A generator's 23 kg starter battery stands on the steel floor of the base and must stay put in transport and while the engine runs. Design what it sits in. Measure from the battery's centre.

- Battery: 318 × 173 mm at its foot, 205 mm high.
- Floor: flat, with four M6 threads at 177 mm to each end and 12 mm to each side.
- Hold-down strap: passes over the battery lengthwise. Its feet, 46 mm wide, reach 190 mm to each end and share the floor's four bolts, on top of this part.
- The strap's legs stop the battery from sliding endwise.
- A side wall of the base stands 103 mm from the centre.
- Sideways load: the battery's own weight, 226 N.
- Spilt acid and water must not collect.
- Quantity: 1,500 a year.

Endwise movement is already stopped by the strap, so only the long sides need lips. The tray is one strip of 2 mm DC01, laser cut, with two folds and a powder coat. Its ends stay open, and liquid runs out.

The lips stand 25 mm high and 174 mm apart inside, 0.5 mm clear of the battery on each side. Over the tray's 388 mm length, 226 N near the top of a lip causes about 20 MPa.

That length carries the whole of the strap's feet, with 4 mm to spare at each end. Four 7 mm holes lie under the feet, so the same M6 bolts clamp strap, tray and floor. At 178 mm wide, the tray stays 14 mm from the base's wall.

The part in FreeCAD (millimetres):

```python
"""Battery tray."""

import FreeCAD as App
import Part
from FreeCAD import Vector

DEPTH = 25
CLEAR = 7
BATTERY = (318, 173, 205)
TRAY_T = 2

LENGTH = BATTERY[0] + 70
WIDTH = BATTERY[1] + 2 * TRAY_T + 1
BEND = TRAY_T  # inside radius


def rounded_block(width, z, radius):
    """Block from z up to DEPTH, its long bottom edges rounded."""
    block = Part.makeBox(LENGTH, width, DEPTH - z, Vector(-LENGTH / 2, -width / 2, z))
    edges = [
        e
        for e in block.Edges
        if e.BoundBox.ZMax < z + 0.01 and e.BoundBox.XLength > 1
    ]
    return block.makeFillet(radius, edges)


inside = rounded_block(WIDTH - 2 * TRAY_T, TRAY_T, BEND)

holes = [
    Part.makeCylinder(CLEAR / 2, TRAY_T + 2, Vector(x, y, -1))
    for x in (-(BATTERY[0] + 36) / 2, (BATTERY[0] + 36) / 2)
    for y in (-12, 12)
]

tray = rounded_block(WIDTH, 0, BEND + TRAY_T).cut(inside).cut(holes)

result = tray
Part.show(result)
```
